We need a frame that holds a two-part rotating brush in its trough under a pool robot and lets a dealer take the brush out from below.

Datum: robot's centre, z up from the ground under the tracks. The trough is 83 mm wide in x and 286 mm long in y, open at z 14. Screws of 3.9 mm go up into four columns at x ±34.5, y ±134.5, which end at z 46.

The brush's axis lies along y at z 29.9. Its fins sweep a 31 mm radius from y ±9 to ±126. Its inner journals, 17 mm across, run at y ±4, with the upper half of each bearing in a cross wall of the trough, whose lower edge is at z 30.1. At y ±130 to ±163 sit outer bearings, 39 mm across; each has two ears, 14 to 25 mm off centre, that rest on a surface at z 17 from y 131.5 to 142.7.

Set down on the pool's edge, the full robot can put 200 N on the middle of one long side. Quantity: 40,000 a year.

Most of this piece is opening: two windows, 68 × 121.5 mm, let the fins through, and a notch at each end clears the outer bearing. What remains is a 3 mm plate from z 14 to 17, whose top carries the bearings' ears. Small stops keep the ears from moving inward.

The long sides are only 7 mm wide. With 200 N in the middle of a 121.5 mm span, a bare strip would see about 290 MPa if its ends were built in, and twice that if they could turn. A rib 2.4 mm thick and 9 mm high along each side would bring that down to about 42 and 83 MPa. One screw in a tall post doesn't build an end in, so the true stress would lie between the two, and polycarbonate yields at about 60 MPa.

So the ribs are 3 mm thick and 12 mm high. Strip and rib together have a section modulus of about 129 mm³, draft counted. Even with ends free to turn, 200 N × 121.5 mm / 4 = 6,075 N·mm then gives about 47 MPa, which tough polycarbonate bears. In the middle of the holder, the upright walls meet the trough's cross walls after rising 0.4 mm, and so hold the spans' inner ends; the ribs stay 1 mm below those cross walls. The ribs run on into the posts, to y ±134.5. If they stopped at y ±126, short of the windows' ends and of the posts, they would leave the bare 3 mm strip to bend there. Polycarbonate is also clear, so wound-up hair can be seen.

Two upright walls at y ±4 form the lower halves of the inner bearings, with a 17.7 mm bore round the 17 mm journals. Four hollow posts reach up to the columns, and the screw heads sit deep inside them, away from the ground. The whole shape draws up and down, without slides.

CAD program (FreeCAD, mm):

```python
"""Brush holder."""

import math
import FreeCAD as App
import Part
from FreeCAD import Vector

WALL = 2.5
DRAFT = 0.6  # degrees, on walls, ribs, stops, posts and wells; the plate's edges and the screw holes are straight
CLEAR = 4.3
WELL = 9.6  # the screw wells here are 0.6 narrower than this at their mouths
PULLEY_Z = 148
MODULE, PULLEY_TEETH, GEAR_TEETH = 3.25, 15, 22  # the pulley's teeth drive both the track and the brush gear
FINE_MODULE = 2
FINE_TEETH = 45
PINION_TEETH = 13
GEAR_Z = PULLEY_Z - MODULE * (PULLEY_TEETH + GEAR_TEETH) / 2
BRUSH_Z = GEAR_Z - FINE_MODULE * (FINE_TEETH + PINION_TEETH) / 2
BRUSH_R = 31
BUSH_IN = 130
FLOOR_Z = 14
TUB_IN = 142
TROUGH_X = 41.5
CRADLE_Y = 4
COLUMN_X, COLUMN_Y, COLUMN_FOOT = 34.5, 134.5, 46
COLUMNS = [(x, y) for x in (-COLUMN_X, COLUMN_X) for y in (-COLUMN_Y, COLUMN_Y)]
ENDS = [0, 180]  # front and rear


def block(width, depth, height, y=0.0, z=0.0):
    """A box centred on x = 0 and on y, standing on z."""
    return Part.makeBox(width, depth, height, Vector(-width / 2, y - depth / 2, z))


def drafted(x0, x1, y0, y1, start, end):
    """A drafted extrusion: full size at start, and shrinking toward end."""
    loss = (end - start) * math.tan(math.radians(DRAFT))
    # a wedge tapers along its own Y, which is then turned up to Z
    wedge = Part.makeWedge(x0, start, -y1, -y1 + loss, x0 + loss,
                           x1, end, -y0, -y0 - loss, x1 - loss)
    return wedge.rotated(Vector(0, 0, 0), Vector(1, 0, 0), 90)


def both_ends(solid):
    """Copies of a solid at the front and the rear."""
    return [solid.rotated(Vector(0, 0, 0), Vector(0, 0, 1), turn) for turn in ENDS]


def boss(diameter, start, end, at):
    """Round bosses or pockets, of that diameter at start and shrinking toward end."""
    far = diameter / 2 - (end - start) * math.tan(math.radians(DRAFT))
    return [Part.makeCone(diameter / 2, far, end - start, Vector(x, y, start)) for x, y in at]


top, edge = FLOOR_Z + 3, TROUGH_X - 0.5
thick = top - FLOOR_Z

holder = block(2 * edge, 2 * TUB_IN, thick, z=FLOOR_Z)
holder = holder.makeFillet(2, [e for e in holder.Edges if e.BoundBox.ZLength > thick - 0.1])
windows = []
for side in (-1, 1):
    windows.append(block(2 * BRUSH_R + 6, 121.5, thick + 2, side * 67, FLOOR_Z - 1))
    windows.append(block(30.4, 18, thick + 2, side * 136, FLOOR_Z - 1))
holder = holder.cut(windows)

# lower halves of the middle bearings
cradle = drafted(1 - edge, edge - 1, CRADLE_Y - 1.2, CRADLE_Y + 1.2, top, BRUSH_Z - 0.2)
cradle = cradle.cut(Part.makeCylinder(8.85, 16, Vector(0, -8, BRUSH_Z), Vector(0, 1, 0)))

# ribs stiffen the long sides, and run into the posts
rib_in = edge - 1.9 - 1.5
rib = drafted(rib_in, rib_in + 3, -COLUMN_Y, COLUMN_Y, top, top + 12)
holder = holder.multiFuse(both_ends(cradle) + both_ends(rib)).removeSplitter()

# inside corners where the cradles, the ribs and the plate meet
corners = []
for e in holder.Edges:
    spot = e.CenterOfMass
    if not (top - 0.1 < spot.z < top + 8 and abs(spot.y) < 120):
        continue
    along_rib = abs(abs(spot.x) - rib_in) < 0.1
    cradle_foot = (abs(spot.x) < 0.1 and abs(spot.z - top) < 0.01
                   and abs(abs(abs(spot.y) - CRADLE_Y) - 1.2) < 0.01)
    if along_rib or cradle_foot:
        corners.append(e)
holder = holder.makeFillet(0.9, corners)

# stops for the bearings' ears
stops = []
for x in (18.5, 18.5 - 45.5):
    stops += both_ends(drafted(x, x + 8.5, BUSH_IN - 1, BUSH_IN + 1.2, top, top + 3.5))

posts = boss(12.8, top, COLUMN_FOOT, COLUMNS)
holder = holder.multiFuse(stops + posts).removeSplitter()

wells = boss(WELL - 0.6, FLOOR_Z, COLUMN_FOOT - WALL, COLUMNS)
holes = [Part.makeCylinder(CLEAR / 2, 5, Vector(x, y, COLUMN_FOOT - 4)) for x, y in COLUMNS]
holder = holder.cut(wells).cut(holes).removeSplitter()

result = holder
Part.show(result)
```
